We need a mounting pad for the bought wheels and floor locks of a 450 kg cart. It is welded to the flat underside of a steel tube, 200 mm wide with a 5 mm wall. Truck tines run inside that tube, so nothing may stick through into it, and no nut can be held there.

The wheels and locks all have the same top plate: 110 x 140 mm, 6 thick, with four holes for M10 x 16 screws, 80 mm apart along the 110 side and 105 along the 140 side, centred on the pad. They are changed when worn.

A wheel pushes up with as much as 2.5 kN, and sideways with 500 N at the floor, about 270 mm lower. Eight go on each cart, 640 a year.

With no access from inside the tube, the pad itself must hold the thread. A 16 mm screw leaves 10 mm beyond the wheel's 6 mm plate. I make the pad 12 mm thick, so the screw gets those 10 mm of thread and still stops 2 mm short of the tube.

The sideways push gives 500 x 0.27 = 135 N m. Two of the four wheels swivel, so the push can also come along the closer 80 mm spacing. There it is 1.7 kN on two screws, still little for M10.

The outline is 140 x 140 mm with 8 mm corners. It backs the whole top plate and leaves at least 17.5 mm from hole centre to edge.

S235 welds readily to the tube. The blank is laser cut, then drilled and tapped M10 right through. Its outer edges are broken 0.3 mm before coating.

The part in CadQuery (millimetres):

```python
"""Pad."""

import cadquery as cq

CUT_EDGE = 0.3  # the cart's cut edges are broken where a hand meets them
PAD, PAD_T, PAD_HOLES = 140, 12, (80, 105)  # EN 12532 top plate

result = (
    cq.Workplane("XY")
    .rect(PAD, PAD)
    .extrude(PAD_T)
    .edges("|Z")
    .fillet(8)
    .faces("<Z or >Z")
    .edges()
    .chamfer(CUT_EDGE)
    .cut(cq.Workplane("XY").rarray(*PAD_HOLES, 2, 2).circle(10 / 2).extrude(PAD_T))
)
```
